An adhesive valve hangs beside a robot's tool flange, and this part connects it to the horizontal plate above.

Measure down from the upper face of that plate, and sideways from the middle. The plate is 10 mm thick and 70 mm wide. Its vertical end face has four M5 threads, 5.5 mm down, at ±9 and ±27 mm, and 4 mm dowels at ±18 mm. The valve's frame, also 70 mm wide, lies flat against the other side of your part and covers the upper screws, so their heads may not stand out. It has M5 threads at ±21 mm, 23 and 71 mm down, and holes for 4 mm dowels in the middle at the same two heights. The upper dowels stand out up to 5.5 mm.

The valve's inertia and its hoses pull with up to 190 N, 100 mm down, square to the part. It may bend 0.15 mm there. It adds to the wrist's load, so keep it light. Yearly: 400.

Bending sets the thickness. As a 70 mm wide strip of aluminium, 12 mm thick, it gives 190 × 100³ / (3 × 70,000 × 10,080) = 0.09 mm. At 8 mm it would be 0.3 mm, over the limit. Even in the row of screw and dowel holes the stress is only about 30 MPa, so strength decides nothing.

6061-T6 keeps it light. It is milled from plate, 70 × 118 mm, and tumbled to break the edges.

The four upper screws are sunk 6 mm from the frame's side, which hides their 5 mm heads. With threads 5.5 mm down, a 9 mm counterbore leaves 1 mm of metal to the top edge. That is thin, but it carries no load. The four frame screws pass through plain 5.5 mm holes from the open side.

Dowel holes are reamed 6 mm deep, from each side for its own neighbour. They stay blind, so no pin can drift through.

CAD program (OpenSCAD, mm):

```openscad
/*
Back plate.

The origin is the middle of the robot's tool flange, with Z up. The upper face of the horizontal plate lies at Z = -27 and its end face at Y = -48; the valve's frame is on the -Y side.
*/

$fn = 96;
eps = 0.01;

CLEAR_M5 = 5.5;
SINK_M5 = 9.5;
DOWEL_D = 4;
DOWEL_LONG = 10;

ADAPTER_HIGH = 27;
VALVE_WIDE = 70;
TOP_PLATE_END = -48;
BACK_PLATE = [12, 118];  // thickness, height
PLATE_JOINT_DOWN = 5.5;  // the row of screws and dowels that joins them, from their top
VALVE_DOWELS = 18;  // the upper dowels' distance from the middle
VALVE_BACK = TOP_PLATE_END - BACK_PLATE[0];

HALF = VALVE_WIDE / 2;
PLATE_TOP = -ADAPTER_HIGH;
PLATE_JOINT_Z = PLATE_TOP - PLATE_JOINT_DOWN;
PLATE_JOINT = [-27, -9, 9, 27];
FRAME_JOINT_X = 21;
FRAME_JOINT_Z = [-50, -98];

// From the mouth down; head and sink are a counterbore.
module hole(d, depth, head = 0, sink = 0) {
    translate([0, 0, -depth])
        cylinder(d = d, h = depth + eps);
    if (head > 0)
        translate([0, 0, -sink])
            cylinder(d = head, h = sink + eps);
}

// Places a hole with its mouth in the face on the -Y side.
module from_frame(x, z) {
    translate([x, VALVE_BACK, z])
        rotate([90, 0, 0])
            children();
}

// Places a hole with its mouth in the face on the +Y side.
module from_top_plate(x, z) {
    translate([x, TOP_PLATE_END, z])
        rotate([-90, 0, 0])
            children();
}

difference() {
    translate([-HALF, VALVE_BACK, PLATE_TOP - BACK_PLATE[1]])
        cube([VALVE_WIDE, BACK_PLATE[0], BACK_PLATE[1]]);

    // Top plate screws
    for (x = PLATE_JOINT)
        from_frame(x, PLATE_JOINT_Z)
            hole(CLEAR_M5, BACK_PLATE[0] + 1, SINK_M5 - 0.5, 6);

    // Frame screws
    for (side = [1, -1], z = FRAME_JOINT_Z)
        from_frame(side * FRAME_JOINT_X, z)
            hole(CLEAR_M5, BACK_PLATE[0] + 1);

    // Top plate dowels
    for (side = [1, -1])
        from_top_plate(side * VALVE_DOWELS, PLATE_JOINT_Z)
            hole(DOWEL_D, DOWEL_LONG / 2 + 1);

    // Frame dowels
    for (z = FRAME_JOINT_Z)
        from_frame(0, z)
            hole(DOWEL_D, DOWEL_LONG / 2 + 1);
}
```
